A wrist reducer on a robot takes its input from this bevel gear. The mating gear stands at 90° and has 24 teeth of module 3, 12 mm wide, milled and not ground. From the point where the axes cross, the reducer's hollow input sleeve begins at 48 mm and runs away to 102 mm. Its bore is 40 mm, with a keyway for a 6 mm key, and it carries the gear by itself. The gear has to fit an 80 mm room, and its distance from the crossing point must be adjustable by a few tenths. Peak torque is about 70 N m at 1,350 rpm, in oil. Yearly quantity: 4,000.

A 1 to 1 drive needs the mate's own teeth: 24 of module 3, nominally 12 mm wide, 75 mm over the rim. The flat front stands a round 28 mm from the crossing point, which leaves 11.3 mm of width on the pitch cone. At 5 m/s the teeth can be milled, case-hardened and tumbled, in 16MnCr5.

With no second bearing, the gear hangs on its shank alone, so I make that solid and 42.5 mm long, 42 of them in the sleeve's 40 mm bore. It is ground 0.03 mm oversize for a press fit, which stops it rocking. A 6 x 20 mm keyseat, 3.5 mm deep, backs up the grip. The key then takes 70 N m / 20 mm = 3.5 kN.

Behind the teeth a 56 mm collar ends at 47.5 mm, half a millimetre short of the sleeve. A shim ring fills that gap, and picking its thickness sets backlash and contact pattern. The ring's 40.1 mm bore clears the shank by only 0.035 mm all round. A grinding wheel leaves a larger radius than that in a corner, and the ring would ride on it instead of lying flat, so an undercut 2 mm wide and 0.3 mm deep is turned into the shank at the collar before it is ground. Over the undercut the ring can shift sideways, so the cut also goes 0.2 mm into the collar's face, out to 42 mm, to keep the ring off the undercut's own corner. That leaves 40 mm of full shank to grip the sleeve. Gear and shank are turned from one bar, so nothing can work loose between them.

CAD program (CadQuery, mm):

```python
"""A5 bevel. The axes cross at the origin, and the shank points toward -z."""

import math
import cadquery as cq

A5_SEAT = -80
WRIST_GEAR_BACK = 32
SLEEVE_BORES = (50, 40)  # of the wrist reducers' inputs: A4, then A5 and A6
GRIP = 0.03
SHIM = 0.5
A5_MITRE = (3, 24, 12)
BACKLASH = 0.12
KEY_L = 20
KEY_DEPTH = {5: 3, 6: 3.5, 10: 5}  # in the shaft, DIN 6885


def polar(r, angle):
    return r * math.cos(math.radians(angle)), r * math.sin(math.radians(angle))


def turned(profile):
    """A profile of (radius, z) revolved about z."""
    return cq.Workplane("XZ").polyline(profile).close().revolve(360, (0, 0), (0, 1))


def half_tooth(m, teeth, r):
    """Half the angle, in degrees, that a 20 degree involute tooth spans at radius r."""
    pressure = math.radians(20)
    roll = math.acos(min(m * teeth / 2 * math.cos(pressure) / r, 1))
    return math.degrees((math.pi / 2 - BACKLASH / m) / teeth + math.tan(pressure) - pressure - math.tan(roll) + roll)


def bevel_flank(gear, count):
    """Points up one flank of a mitre gear's tooth gap, on the back cone; the apex is the origin and the gap lies toward +x."""
    m, teeth, _ = gear
    slant, points = math.sqrt(0.5), []
    for k in range(count):
        h = m * (-1.25 + 2.3 * k / (count - 1))
        angle = 180 / teeth - half_tooth(m, teeth / slant, m * teeth / slant / 2 + h) / slant
        points.append(cq.Vector(*polar(m * teeth / 2 + h * slant, angle), h * slant - m * teeth / 2))
    return points


def bevel_gaps(gear):
    m, teeth, _ = gear
    flank = [p * (m * teeth / (p.x - p.z)) for p in bevel_flank(gear, 9)]
    wires = []
    for size in (0.55, 1.3):
        a, b = ([cq.Vector(p.x, side * p.y, p.z) * size for p in flank] for side in (1, -1))
        wires.append(cq.Wire.assembleEdges([
            cq.Edge.makeSpline(a),
            cq.Edge.makeLine(a[-1], b[-1]),
            cq.Edge.makeSpline(b[::-1]),
            cq.Edge.makeLine(b[0], a[0]),
        ]))
    cutter = cq.Solid.makeLoft(wires, True)
    return cq.Workplane("XY").polarArray(0, 180 / teeth, 360, teeth).eachpoint(lambda loc: cutter.moved(loc))


def bevel_head(gear, back):
    """Profile of a mitre gear's head: back cone from that diameter, rim, face cone."""
    m, teeth, face = gear
    r, rise = m * teeth / 2, 0.9 * m * math.sqrt(0.5)
    slope, rim, front = (r + rise) / (r - rise), r + m / 2, round(r - face * math.sqrt(0.5))
    return [(back / 2, back / 2 - 2 * r), (rim, rim - 2 * r), (rim, -rim / slope), (front * slope, -front)]


A5_SLEEVE_Z = A5_SEAT + WRIST_GEAR_BACK
shank_r = (SLEEVE_BORES[1] + GRIP) / 2
shank_end = A5_SLEEVE_Z - 42
collar_z = A5_SLEEVE_Z + SHIM
collar_d = 56
edge = 0.5  # lead-in chamfer of shank and collar

head = bevel_head(A5_MITRE, collar_d)
bevel = turned([
    (0, shank_end),
    (shank_r - edge, shank_end),
    (shank_r, shank_end + edge),
    (shank_r, collar_z),
    (collar_d / 2 - edge, collar_z),
    (collar_d / 2, collar_z + edge),
    *head,
    (0, head[-1][1]),
])

# The undercut goes into shank and collar, so that the grinding wheel runs out and the shim lies flat
undercut_r = shank_r - 0.3
bevel = bevel.cut(turned([
    (undercut_r, collar_z - 2),
    (21, collar_z - 2),
    (21, collar_z + 0.2),
    (undercut_r, collar_z + 0.2),
]))

bevel = bevel.cut(bevel_gaps(A5_MITRE))

# Closed keyseat to DIN 6885
key = 6
keyseat = (
    cq.Workplane(cq.Plane((0, 0, 0), (0, 0, 1), (1, 0, 0)))
    .workplane(offset=SLEEVE_BORES[1] / 2 - KEY_DEPTH[key])
    .center(A5_SLEEVE_Z - 25, 0)
    .slot2D(KEY_L, key)
    .extrude(KEY_DEPTH[key] + 1.2)
)

result = bevel.cut(keyseat)
```
